When a servo is screwed to its tray, something rigid must stop the 2 mm screw from crushing the rubber mount, and must spread the load on the tray's side. The rubber mount is 5.5 mm high with a 2.9 mm hole and a lower face of 8 x 8.4 mm; the piece goes in from that face, has to stay in when the servo is removed, and should leave the rubber lightly squeezed once the screw is tight. Up to about 100 N acts sideways on each mount for moments, in oily air, and with four mounts per servo the yearly need is 20,000.

At 20,000 a year a small flanged tube is quickest headed from wire: the flange is upset, the tube extruded and the web pierced. Brass C260 is ductile enough for that and does not rust.

- The bore is 2.3 mm, so the 2 mm screw passes freely.
- The tube is 3 mm outside, 0.1 mm more than the rubber's hole, and so holds itself in. Its wall is 0.35 mm.
- From the flange it is 4.7 mm long in rubber 5.5 mm high. The screw's head squeezes the rubber by 0.8 mm and then meets metal, which sets the squeeze whatever the user's grip.
- The flange is 4.8 mm across and 0.45 mm thick. It bears on the tray and keeps the tube from pulling up through the rubber.

The flange's outer edge is rounded to 0.2 mm.

The part in CadQuery (millimetres):

```python
"""Eyelet."""

import cadquery as cq

EDGE = 0.1  # half the radius on the flange's outer edge
EYELET_D, EYELET_BORE, EYELET_L, EYELET_FLANGE_D, EYELET_FLANGE_T = 3, 2.3, 4.7, 4.8, 0.45

result = (
    cq.Workplane("XY")
    .circle(EYELET_FLANGE_D / 2)
    .extrude(-EYELET_FLANGE_T)
    .faces("<Z")
    .edges()
    .fillet(2 * EDGE)
    .faces(">Z")
    .workplane()
    .circle(EYELET_D / 2)
    .extrude(EYELET_L)
    .faces(">Z")
    .workplane()
    .hole(EYELET_BORE)
)
```
